This part holds the outer ring of a servo motor's front bearing against a lip, so that the shaft cannot shift when a hub is pushed onto it; in running, a spring presses the ring toward that lip with 84 N. The ring is 35 mm across, can be pressed on outside 31.2 mm diameter, and stands 0.2 mm proud of the casting round it. Taking the ring's rear face and the axis as datum, three M3 screws come from the front on a 44 mm circle at 90, 210 and 330 degrees, three lugs 4 mm wide with inner faces at 26.75 mm radius stand at 30, 150 and 270 degrees, a wall of 58.3 mm bore surrounds it all, the winding's cap begins 3.8 mm behind, and 3,000 motors a year each take one.

Behind the ring there are only 3.8 mm, too little for nuts or screw heads, so the screws must find their thread in the plate itself. In 3 mm of S355 an M3 screw gets six turns, and 0.8 mm stays free toward the winding.

It is a flat ring, laser-cut, then drilled and tapped in a jig and zinc-plated. The 31 mm bore reaches in as far as the ring's pressing face does, and stays clear of the inner ring. Outside it is 57.5 mm, just inside the wall.

Three notches, 4.8 mm wide with floors at 26.5 mm radius, drop over the lugs. They centre the plate to within 0.4 mm and turn its threads to the screws, which matters because the fitter drives these from the far side.

The model, in CadQuery:

```python
"""Bearing plate."""

from math import cos, radians, sin
import cadquery as cq

PLATE_CIRCLE = 44
PLATE_TURN = 90
PLATE_D, PLATE_BORE, PLATE_T = 57.5, 31, 3
PILOT_R, PILOT_W, PILOT_TURN = 26.75, 4, PLATE_TURN - 60  # three lugs in the front shield centre the plate and clock it
PLATE_NOTCH_R, PLATE_NOTCH_W = PILOT_R - 0.25, PILOT_W + 0.8


def polar(r, angle):
    return r * cos(radians(angle)), r * sin(radians(angle))


def ring_of(circle, count, turn):
    return [polar(circle / 2, turn + k * 360 / count) for k in range(count)]


PLATE_SCREWS = ring_of(PLATE_CIRCLE, 3, PLATE_TURN)

# Draws the front bearing's outer ring against the lip
plate = (
    cq.Workplane("XY")
    .circle(PLATE_D / 2)
    .circle(PLATE_BORE / 2)
    .extrude(PLATE_T)
    .polarArray(PLATE_NOTCH_R, PILOT_TURN, 360, 3)
    .rect(PLATE_NOTCH_W, PLATE_NOTCH_W, centered=(False, True))
    .cutThruAll()
    .pushPoints(PLATE_SCREWS)
    .circle(3 / 2)
    .cutThruAll()
)

result = plate
```
